In each pole of a 10 A, 400 V circuit breaker this part carries current from the contacts towards a terminal, and leads the arc into eleven splitter plates. Measured from the centre of its seat for a 4.4 mm square silver tip, which the contact arm presses from above with about 5 N at most, a case shelf gives support 1.2 mm below; a coil lead or a 7 mm wide strap is welded to an upright face 5 mm in front and about 6.3 mm below, just under a case slot 1.4 mm thick and 7.3 mm wide that holds this end; the plates' tops lie 8.7 mm below, from 17.4 mm behind to 1.4 mm in front, and the arc's other foot runs down behind the rearmost plate. It works indoors at -5 to 40 °C, must face 10 kA faults, and 800,000 are needed a year.

The part has to be a conductor, a firm seat and an arc horn, so one copper strip is stamped and bent to do all three. At 7 × 1.2 mm it carries 10 / 8.4 = 1.2 A/mm², so it adds little heat, and it fits the 1.4 mm slot.

The upright leg takes the weld on its front face. It turns back into a flat bed 4.9 mm long, just enough for the 4.4 mm tip.

Behind the tip the strip folds under and slopes forward and down at 31 degrees. Once off the tip, the arc can follow this surface without crossing a joint. The horn ends above the front plate, about 0.8 mm clear of it, so the arc is stretched over all eleven plates.

The inside bend radius is 1.5 mm, more than the strip's thickness, which soft copper takes without cracking. It also keeps the fold open for the case shelf, which backs the bed against the arm's blow. The fold closes too far for a plain press stroke, so the horn is formed on a multi-slide.

The model, in OpenSCAD:

```openscad
// Fixed contact. The origin is the middle of the upright leg's lower end, with -Y forward and Z up;
// the centre of the tip's seat is at [0, 4.4, 10.7].

$fn = 96;

STRIP_T = 1.2;
STRIP_R = 1.5;
CONTACT_W = 7;
LEG_U = 26.6;
FIXED_CONTACT = [[LEG_U, 37], [LEG_U, 47.1], [12, 47.1], [23.5, 47.1 - 11.5 * tan(31)]];

function unit(v) = v / norm(v);
function heading(v) = atan2(v.y, v.x);
function left(angle) = [-sin(angle), cos(angle)];

// The bend at corner b between a and c, at distance d to the left of the centre line of radius r.
function bend(a, b, c, r, d) =
    let (
        u = unit(b - a),
        v = unit(c - b),
        turn = atan2(cross(u, v), u * v),
        s = sign(turn),
        start = heading(u),
        centre = b - u * r * tan(abs(turn) / 2) + s * r * left(start),
        n = ceil($fn * abs(turn) / 360)
    )
    [for (k = [0 : n]) centre + (d - s * r) * left(start + turn * k / n)];

// One edge of the strip, at distance d to the left of its centre line.
function edge(path, r, d) =
    let (last = len(path) - 1)
    concat(
        [path[0] + d * left(heading(path[1] - path[0]))],
        [for (i = [1 : last - 1]) each bend(path[i - 1], path[i], path[i + 1], r, d)],
        [path[last] + d * left(heading(path[last] - path[last - 1]))]
    );

function reverse(points) = [for (i = [len(points) - 1 : -1 : 0]) points[i]];

// A bent strip; radius is that of the inside of its bends.
module strip(path, thickness, width, radius) {
    r = radius + thickness / 2;
    linear_extrude(height = width, center = true)
        polygon(concat(
            edge(path, r, thickness / 2),
            reverse(edge(path, r, -thickness / 2))
        ));
}

// Stands the side outline up, with the given point of it at the origin.
module side(origin = [0, 0]) {
    rotate([90, 0, -90])
        translate([-origin.x, -origin.y, 0])
            children();
}

side(FIXED_CONTACT[0])
    strip(FIXED_CONTACT, STRIP_T, CONTACT_W, STRIP_R);
```
